This is the fixed seat of an on/off valve, on which a soft-faced disc closes. It sits in the dividing wall of a cast 316L body, in an 18 H7 bore that runs 11 mm down from the wall's top face, our datum. It goes in from above through a 22 mm opening and must be removable with a puller.

The disc's PTFE ring, 10.5 to 19.5 mm in diameter, comes to rest 5 mm above the datum. Round it is a steel rim out to 21.5 mm, set back 0.35 mm. A 14 mm washer under the disc dips 1.6 mm into your opening, its fastening 2.6 mm, and the flow needs 15 mm.

The closing force is 320 N at least and 1,330 N at most. The fluid is water, steam or oil, up to 16 bar from below and 140 °C. Yearly need: 5,000.

The seat must seal at 320 N and not cut the PTFE at 1,330 N. It is turned from 316 bar, which resists the fluids and takes a fine finish on the lip.

The top carries a flat lip from 15.2 to 16.4 mm in diameter, 30 mm² in all, so the smallest force still gives 11 MPa. Outside it the face falls by 0.15 mm to a flat land. Under the greatest force the PTFE sinks on to that land, and the pressure stays near 11 MPa. If the PTFE creeps by 0.5 mm, the disc's steel rim meets the land and stops it.

The spigot is 18.04 mm, a press fit, and 7.5 mm long, so a puller can hook under it. A 21.4 mm collar lands on the wall and takes the closing force, and it still passes the 22 mm opening. The 15 mm bore leaves 0.5 mm all round the washer.

The model, in OpenSCAD:

```openscad
// Seat ring.

$fn = 96;

LEAD_W = 0.4;  // the cone that leads the press fit in
LEAD_L = 1.2;
ORIFICE = 15;
SEAT_BORE = 18;
SEAT_D = 21.4;
SEAT_H = 5;
SEAT_SPIGOT = 7.5;
SEAT_TIGHT = 0.04;
LIP_D = 16.4;
FLANK_D = 18;
FLANK_DROP = 0.15;

SEAT_R = (SEAT_BORE + SEAT_TIGHT) / 2;
SEAT_BELOW = [
    [SEAT_R - LEAD_W, -SEAT_SPIGOT],
    [SEAT_R, LEAD_L - SEAT_SPIGOT],
    [SEAT_R, 0],
    [SEAT_D / 2, 0]
];
SEAT_ABOVE = [
    [SEAT_D / 2, SEAT_H - FLANK_DROP],
    [FLANK_D / 2, SEAT_H - FLANK_DROP],
    [LIP_D / 2, SEAT_H]
];
SEAT_INSIDE = [
    [ORIFICE / 2 + 0.1, SEAT_H],
    [ORIFICE / 2, SEAT_H - 0.1],
    [ORIFICE / 2, -SEAT_SPIGOT]
];

module seat() {
    rotate_extrude()
        polygon(concat(SEAT_BELOW, SEAT_ABOVE, SEAT_INSIDE));
}

seat();
```
